Please close the open side of a nailer's cleat magazine and guide its pusher. Datum: u from the drive axis along the magazine, w up that axis, y out from the track's inner wall.

The track is 3.3 mm wide. Only the magazine's band above w 62.2 comes out to y 3.3, with M4 threads at u 73 and 254, w 68. The magazine spans w 19.3 to 74 and ends at u 267. The nose plates' face is at u 3.65.

Behind the cover runs a spring finger, 16 mm wide, centred on w 42 and reaching out to y 6.8. Its tab and the pusher's two 6.4 mm pegs pass to the outside. The tab reaches forward to u 15; the pegs start at u 41 and 61 and travel 195 mm. The knob rides outside from y 10.3, w 33 to 63.5, with its front at u 36 at rest. A feed spring pulls it with 6.6 N and is anchored at u 24, w 56 by an M3 screw. 4,000 a year.

A long flat part with a channel, a slot and a stop suits die casting at 4,000 a year: A380, powder coated, with only the M3 thread cut afterwards.

The plate is 6.7 mm thick, from y 3.3 to 10. Its inner face closes the track. A channel 21 mm wide and 3.7 mm deep gives the finger room to lift, and 3 mm of metal remains outside it. Through that runs a 6.8 mm slot, which guides the pegs with 0.2 mm a side. It starts at u 12.5, ahead of the tab, and ends at u 259.2, where it stops the rear peg after 195 mm. Without draft over the slot's 3 mm walls, the casting would shrink onto the die and drag as it leaves. So they have 1.5° all round, opening outward, which widens the slot from 6.8 mm at the channel to 6.96 mm at the outer face, where the pegs have 0.28 mm a side.

A small block, 3 mm high, stands in front of the knob at u 30 to 36 and stops it at rest.

Two M4 screws along the upper band hold the cover. Their heads sit in 8 mm counterbores and clear the knob's upper edge by 1 mm. The lower rear corner is clipped.

The model, in CadQuery:

```python
"""Magazine cover."""

import cadquery as cq

DRAFT = 1.5
GATE_T = 2.8
CHANNEL_T = 1.7
GATE_U = CHANNEL_T / 2
SEAT_U = GATE_U + GATE_T
MAG_END, MAG_W, MAG_Y, MAG_CLIP = 267, (19.3, 74), (-13, 10), 14
TRACK_B = 3.3
TRACK_SCREWS, TRACK_SCREW_SEAT = [(73, 68), (254, 68)], 7.5
RACE_W, RACE_B, RACE_Y, RACE_END, RUN_B = 42, 21, 7, 261, 6.8  # the pusher's channel and slot
FEED = 195
KNOB_U = 36
KNOB_SCREWS, PEG_D, RUN_START = (5, 25), RUN_B - 0.4, 12.5
SPRING_W = 56
SPRING_B = 9.5
ANCHOR_U = 24


def side_view(y=0):
    """The XZ plane at y; its normal points to the viewer."""
    return cq.Workplane("XZ", origin=(0, y, 0))


def rect(x0, x1, y0, y1, r):
    return (
        cq.Sketch()
        .push([((x0 + x1) / 2, (y0 + y1) / 2)])
        .rect(x1 - x0, y1 - y0)
        .reset()
        .vertices()
        .fillet(r)
    )


def magazine_outline(front):
    return (
        cq.Sketch()
        .polygon([
            (front, MAG_W[0]),
            (MAG_END - MAG_CLIP, MAG_W[0]),
            (MAG_END, MAG_W[0] + MAG_CLIP + 1),
            (MAG_END, MAG_W[1]),
            (front, MAG_W[1]),
            (front, MAG_W[0]),
        ])
        .vertices("not(<X or >Y)")
        .fillet(2)
        .reset()
        .vertices(">X and >Y")
        .fillet(1.5)
    )


def pusher_race():
    # The channel for the finger, and the slot for its tab and the knob
    channel = (
        side_view(TRACK_B)
        .placeSketch(rect(-5, RACE_END, RACE_W - RACE_B / 2, RACE_W + RACE_B / 2, 3))
        .extrude(TRACK_B - RACE_Y, taper=3)
    )
    slot = (
        side_view(RACE_Y)
        .placeSketch(rect(RUN_START, KNOB_U + KNOB_SCREWS[1] + PEG_D / 2 + FEED, RACE_W - RUN_B / 2, RACE_W + RUN_B / 2, 2))
        .extrude(RACE_Y - MAG_Y[1], taper=-DRAFT)  # opens outward, to leave the die
    )
    return channel.union(slot)


def magazine_cover_casting():
    # Closes the track from the far side
    cover = (
        side_view(TRACK_B)
        .placeSketch(magazine_outline(SEAT_U + 0.3))
        .extrude(TRACK_B - MAG_Y[1], taper=DRAFT)
    )
    stop = (
        side_view(MAG_Y[1])
        .placeSketch(rect(KNOB_U - 6, KNOB_U, RACE_W + RUN_B / 2 + 1, SPRING_W - SPRING_B / 2 - 0.7, 1))
        .extrude(-3, taper=DRAFT)
    )  # the knob's stop
    cover = cover.union(stop).cut(pusher_race())

    seat = TRACK_SCREW_SEAT - TRACK_B
    screw = (
        cq.Workplane("XY")
        .polyline([(0, 0), (4.5 / 2, 0), (4.7 / 2, seat), (8 / 2, seat), (8.4 / 2, 7), (0, 7)])
        .close()
        .revolve(360, (0, 0, 0), (0, 1, 0))
    )
    for u, w in TRACK_SCREWS:
        cover = cover.cut(screw.translate((u, TRACK_B, w)))
    return cover


# The spring anchor's M3 thread, drawn at its major diameter
anchor_hole = side_view(MAG_Y[1] + 1).center(ANCHOR_U, SPRING_W).circle(3 / 2).extrude(1 + 8)

result = magazine_cover_casting().cut(anchor_hole)
```
